Front part of a toy robot's head: it carries the face, the eyes and the main board. Datum: floor below the wheel axis; x right, y forward, z up, in mm.
- Rear shell: seam at y 3, stepping to y 19.5 above z 104; four 2.2 x 6.5 screws from behind at (±26.6, z 110) and (±30.8, z 68.3), through 1.6 mm seats ending at y 1.
- Face panel about 78 x 56, centred on z 90, back at y 24.35, on a 0.25 mm film.
- Main board: front y 8.6; screws (±20, z 76 and 102).
- Eye board: front y 15.8; screws (±14, z 91.5); 5 mm LEDs at x ±24.5, reaching y 24.2.
- Ear pads: 22 mm necks at y 3, z 85.3, shared with the shell.
- Neck: 43.2 wide, front y 9, rim about z 67.7; the head rests on it and must not rock. The rear shell has two rests of its own on the back of the rim, at x ±10.
- Drops of 0.85 m; outside in the toy's colour; 200,000 a year.

Both boards and the rear shell are screwed on from behind, so one wall behind the face can carry every boss. It runs from y 22.4 to 24.1, and the film and panel sit on its front in a recess that surrounds their edges.

Coloured ABS suits the visible skin and the thread-forming screws. The part is injection moulded and drawn to the front; a slide on each side forms a small slot in the cheek. The skin's inner face slopes there from about x 33.8 at the slot's bottom to 36.2 at its top, so the slot starts at x ±33 and goes clean through. Started at x ±35.6, it would break through only along its top 0.6 mm, with a feather edge below.

Bosses are 4.6 mm at the tip. The shell and main-board bosses are also cored from the front, under the film, to keep their roots from being thick lumps. Ribs 1.1 mm thick tie the four shell bosses to the outer skin, since those take the drops. The upper two are tied only from y 18.5 forward, because the skin above them starts at y 18; they stand free for 17.5 mm, and side blows there are left to the seam's lap. Windows lighten the wall between the bosses.

A tube round each LED keeps its light out of those windows. Two ribs at x ±17 reach over the neck's wall and stand on its rim. Half-round notches close on the ears.

CAD program (CadQuery, mm):

```python
"""Head frame."""

import math
import cadquery as cq

WALL = 2.0
LAP, LAP_PLAY = 1.5, 0.1  # stepped seams
DRAFT = 0.7
PILOT_D = 1.75
PILOT_DEPTH = 5.8
BOSS_D = 4.6
HEAD_ROWS = [(34, 41.2, 60, 120, 4.7, 3.5), (19, 41.9, 58.5, 121.7, 4.6, 3.5), (3, 42.4, 58, 120.8, 4.2, 3.5),
             (-13, 41.6, 58.6, 119.8, 4.2, 3.5), (-28, 39.6, 59.3, 117, 4, 3.4), (-39, 36.6, 62.3, 109, 3.7, 3.2),
             (-44.3, 28.6, 68, 102, 3.4, 3), (-46.5, 14, 76, 93, 2.9, 2.8), (-46.8, 4, 81, 87, 2.5, 2.5)]
HEAD_WAIST_Z = 84
HEAD_SEAM_Y, BROW_SEAM_Y, STEP_Z, STEP_RISE = 3, 19.5, 104, 2.3
CREASE_Y, RIM_Y, RIM_INSET, FACE_INSET = 25, 28, 1.4, 2.7
FLOOR_Y = 22.4
MASK_Y = 24.1
FLOOR_WINDOWS = [(0, 105, 31, 16), (0, 76, 31, 20), (0, 91, 20, 20), (-29.5, 80, 10, 12), (29.5, 80, 10, 12), (-29.5, 101, 10, 7), (29.5, 101, 10, 7)]  # x, z, width, height: they keep the face light
EYE_X = 24.5
EYE_Z = 91.5
WELLS = [(s * x, z) for x, z in ((26.6, 110), (30.8, 68.3)) for s in (-1, 1)]
WELL_END_Y = 1
EAR_Z = 85.3
EAR_D = 25.4
EAR_NECK_D = 22
EAR_SEAT_X = 41.1
CHEEK_Y, CHEEK_Z, CHEEK_L, CHEEK_W = 10.5, 66, 5, 2
NECK_HALF, NECK_FRONT, NECK_BACK, NECK_TOP, NECK_R = 21.6, 9, -32.1, 68, 4
NECK_FALL = 2
FRONT_REST_X = 17
REST_TOP = 70.5
MAIN_Y = 8.6
MAIN_Z = 89
MAIN_HOLES = [(x, z) for x in (-20, 20) for z in (-13, 13)]
SMALL_T = 1.2
EYE_BOARD_Y = 14.6
EYE_SCREW_X = 14
BOTH = (-1, 1)


def lean(length, degrees=DRAFT):
    return abs(length) * math.tan(math.radians(degrees))


def rod(a, b, d, end_d=None):
    """A cylinder, or a cone, from a to b."""
    a, b = cq.Vector(a), cq.Vector(b)
    way = b - a
    if end_d is None:
        solid = cq.Solid.makeCylinder(d / 2, way.Length, a, way)
    else:
        solid = cq.Solid.makeCone(d / 2, end_d / 2, way.Length, a, way)
    return solid.rotate(a, b, math.degrees(math.atan(0.6)))


def post(x, z, tip_y, root_y, d, draft=0.6):
    """A drafted boss or cored hole along y, d across at its narrow end."""
    return rod((x, tip_y, z), (x, root_y, z), d, d + 2 * lean(root_y - tip_y, draft))


def tapping_hole(mouth, way, depth):
    """The drafted pilot hole of a thread-forming screw, with its lead-in."""
    at = lambda t: cq.Vector(mouth) + cq.Vector(way) * t
    d = PILOT_D + 0.04
    return rod(at(0), at(depth), d, d - 2 * lean(depth, 0.6)).fuse(rod(at(0), at(0.3), d + 0.6, d - 0.1))


def pilot(x, z, mouth_y, way, depth=PILOT_DEPTH):
    return tapping_hole((x, mouth_y, z), (0, way, 0), depth)


def block(x0, x1, y0, y1, z0, z1):
    (x0, x1), (y0, y1), (z0, z1) = sorted((x0, x1)), sorted((y0, y1)), sorted((z0, z1))
    return cq.Workplane("XY").box(x1 - x0, y1 - y0, z1 - z0, centered=False).translate((x0, y0, z0))


def rib(x0, x1, z0, z1, tip_y, root_y, draft=0.6):
    """A rib or pocket along y that has these sizes at its tip and grows toward its root."""
    (x0, x1), (z0, z1) = sorted((x0, x1)), sorted((z0, z1))
    ends = [(tip_y, 0), (root_y, lean(root_y - tip_y, draft))]
    wires = [cq.Wire.makePolygon([cq.Vector(x0 - g, y, z0 - g), cq.Vector(x1 + g, y, z0 - g),
                                  cq.Vector(x1 + g, y, z1 + g), cq.Vector(x0 - g, y, z1 + g)], close=True) for y, g in ends]
    return cq.Workplane(obj=cq.Solid.makeLoft(wires, True))


def blend(rows, t):
    """The row at t of the fair curve that the rows control."""
    k = min(max(int(t), 0), len(rows) - 2)
    f = t - k
    rows = [[2 * a - b for a, b in zip(rows[0], rows[1])], *rows, [2 * a - b for a, b in zip(rows[-1], rows[-2])]]
    weights = ((1 - f) ** 3, 3 * f ** 3 - 6 * f * f + 4, -3 * f ** 3 + 3 * f * f + 3 * f + 1, f ** 3)
    return [sum(w * v for w, v in zip(weights, column)) / 6 for column in zip(*rows[k:k + 4])]


def full_circle(angle, n):
    """A point of the unit superellipse: n = 2 is round, 6 nearly square."""
    c, s = math.cos(angle), math.sin(angle)
    r = (abs(c) ** n + abs(s) ** n) ** (-1 / n)
    return r * c, r * s


def closed_curve(points):
    return cq.Wire.assembleEdges([cq.Edge.makeSpline(points, periodic=True, parameters=list(range(len(points) + 1)))])


def skin(point, stations, wall, axis, start, count=40):
    """The loft through the sections point(t, angle), set in by wall; its two ends are flat and square to axis."""
    sections, e = [], 0.02
    for t in stations:
        ring = []
        for a in (math.radians(start) + k * math.tau / count for k in range(count)):
            normal = (point(t + e, a) - point(t - e, a)).cross(point(t, a + e) - point(t, a - e)).normalized()
            ring.append(point(t, a) + normal * wall)
        if t in (stations[0], stations[-1]):
            level = sum(p.dot(axis) for p in ring) / count
            ring = [p + axis * (level - p.dot(axis)) for p in ring]
        sections.append(closed_curve(ring))
    return cq.Solid.makeLoft(sections)


def head_point(t, angle, inset=0):
    y, half, bottom, top, above, below = blend(HEAD_ROWS, t)
    u, v = full_circle(angle, above if math.sin(angle) > 0 else below)
    return cq.Vector(u * (half - inset), y, HEAD_WAIST_Z + v * ((top - HEAD_WAIST_Z if v > 0 else HEAD_WAIST_Z - bottom) - inset))


def head(wall):
    return skin(head_point, [0.2 + 7.8 * k / 19 for k in range(20)], wall, cq.Vector(0, 1, 0), -93)


def face_outline(inset, count=40):
    """The outline of the face in x and z, set in from the head's crease."""
    t = (HEAD_ROWS[0][0] - CREASE_Y) / (HEAD_ROWS[0][0] - HEAD_ROWS[1][0])
    return [(p.x, p.z) for p in (head_point(t, math.radians(-80) + k * math.tau / count, inset) for k in range(count))]


def face_prism(y0, inset0, y1, inset1):
    return cq.Solid.makeLoft([closed_curve([cq.Vector(x, y, z) for x, z in face_outline(inset)]) for y, inset in ((y0, inset0), (y1, inset1))], True)


def before_head_seam(lap=0):
    """All that lies in front of the head's stepped seam, and lap behind it."""
    outline = [(HEAD_SEAM_Y - lap, 20), (70, 20), (70, 160), (BROW_SEAM_Y - lap, 160), (BROW_SEAM_Y - lap, STEP_Z + 2 * STEP_RISE + 0.4 * lap),
               (BROW_SEAM_Y - 1.7 - 0.5 * lap, STEP_Z + STEP_RISE + 0.9 * lap), (HEAD_SEAM_Y - lap, STEP_Z + 0.85 * lap)]
    return cq.Workplane("YZ").polyline(outline).close().extrude(80, both=True)


def neck_prism(inset, z0, z1):
    side = [(NECK_HALF - inset - lean(y + 0.4, 0.5), y) for y in (NECK_BACK + inset, -0.4, NECK_FRONT - inset)]
    return (
        cq.Workplane("XY", origin=(0, 0, z0))
        .polyline([*side, *[(-x, y) for x, y in side[::-1]]])
        .close()
        .extrude(z1 - z0)
        .edges("|Z")
        .edges("<Y or >Y")
        .fillet(NECK_R - inset)
    )


def neck_rim(y):
    return NECK_TOP - lean(y + 0.4, NECK_FALL)


def neck_notch():
    return neck_prism(-0.15, 40, 67)


def ear_notch(side, reach=60):
    centre = lambda x: (side * x, HEAD_SEAM_Y, EAR_Z)
    return rod(centre(36), centre(reach), EAR_NECK_D + 0.2).fuse(rod(centre(EAR_SEAT_X), centre(EAR_SEAT_X + 0.08), EAR_NECK_D + 0.2, EAR_D + 0.2),
                                                                 rod(centre(EAR_SEAT_X + 0.08), centre(reach), EAR_D + 0.2))


def cheek_slot(side, reach=12):
    plane = cq.Plane((side * 33, CHEEK_Y, CHEEK_Z), (0, 1, 0), (side, 0, 0))  # between the lower boss and the skin
    return cq.Workplane(plane).slot2D(CHEEK_L, CHEEK_W).extrude(reach)


def neck_rest(x, tip_y, wall_y, root_y):
    """A rib in the head that reaches over the neck's wall and stands on its rim."""
    foot = rib(x - 0.55, x + 0.55, 55, REST_TOP, tip_y, root_y)
    return foot.cut(block(x - 2, x + 2, 0, wall_y, 50, neck_rim(tip_y) + 0.04))


main_bosses = [(x, MAIN_Z + z) for x, z in MAIN_HOLES]
eye_bosses = [(s * EYE_SCREW_X, EYE_Z) for s in BOTH]
room = skin(lambda t, angle: head_point(t, angle, 0.25 * (2.1 - t)), [0.2 + 0.4 * k for k in range(7)], WALL, cq.Vector(0, 1, 0), -93)  # drafted toward the face

ties = cq.Workplane("XY")
for x, z in WELLS:
    ties = ties.union(rib(x - 0.55, x + 0.55, z, z + math.copysign(14, z - HEAD_WAIST_Z), HEAD_SEAM_Y + 1 if z < STEP_Z else BROW_SEAM_Y - 1, FLOOR_Y + 0.5))
for s in BOTH:
    ties = ties.union(neck_rest(s * FRONT_REST_X, NECK_FRONT - WALL + 0.2, NECK_FRONT + 0.15, FLOOR_Y + 0.5))
ties = ties.intersect(head(WALL - 0.4))

front = block(-60, 60, -10, CREASE_Y - 1.5, 40, 140).union(face_prism(CREASE_Y - 1.5, -0.7, RIM_Y, RIM_INSET))
lip = before_head_seam(LAP).intersect(head(WALL / 2 + LAP_PLAY / 2))
behind = block(-70, 70, -20, 30, 30, 150).cut(before_head_seam()).cut(lip)
part = (
    cq.Workplane(obj=head(0))
    .intersect(front)
    .cut(behind)
    .cut(block(-60, 60, -15, FLOOR_Y, 40, 140).intersect(room))
    .cut(face_prism(MASK_Y, FACE_INSET, RIM_Y + 1, FACE_INSET - 0.07))
    .union(ties)
)

for spots, tip in ((WELLS, WELL_END_Y), (main_bosses, MAIN_Y), (eye_bosses, EYE_BOARD_Y + SMALL_T)):
    for x, z in spots:
        part = part.union(post(x, z, tip, FLOOR_Y + 0.5, BOSS_D))
    for x, z in spots:
        part = part.cut(pilot(x, z, tip, 1, PILOT_DEPTH + 1))
for spots, tip in ((WELLS, WELL_END_Y), (main_bosses, MAIN_Y)):
    for x, z in spots:
        part = part.cut(post(x, z, tip + PILOT_DEPTH + 2.4, MASK_Y + 1, 2.2))  # cored from under the mask

part = part.cut(neck_notch())
for s in BOTH:
    part = (
        part.cut(block(s * 30, s * 50, -5, HEAD_SEAM_Y, EAR_Z - 13.5, EAR_Z + 13.5))  # the lip stops short of the ear
        .union(post(s * EYE_X, EYE_Z, EYE_BOARD_Y + SMALL_T + 1.5, FLOOR_Y + 0.5, 7.6))  # tube round the LED
        .cut(ear_notch(s))
        .cut(cheek_slot(s))
        .cut(post(s * EYE_X, EYE_Z, MASK_Y + 1, EYE_BOARD_Y, 5.3))
    )

for x, z, width, height in FLOOR_WINDOWS:
    window = (
        cq.Workplane("XZ", origin=(x, MASK_Y + 1, z))
        .rect(width, height)
        .extrude(MASK_Y + 1.5 - FLOOR_Y)
        .edges("|Y")
        .fillet(2)
    )
    part = part.cut(window)

result = part
```
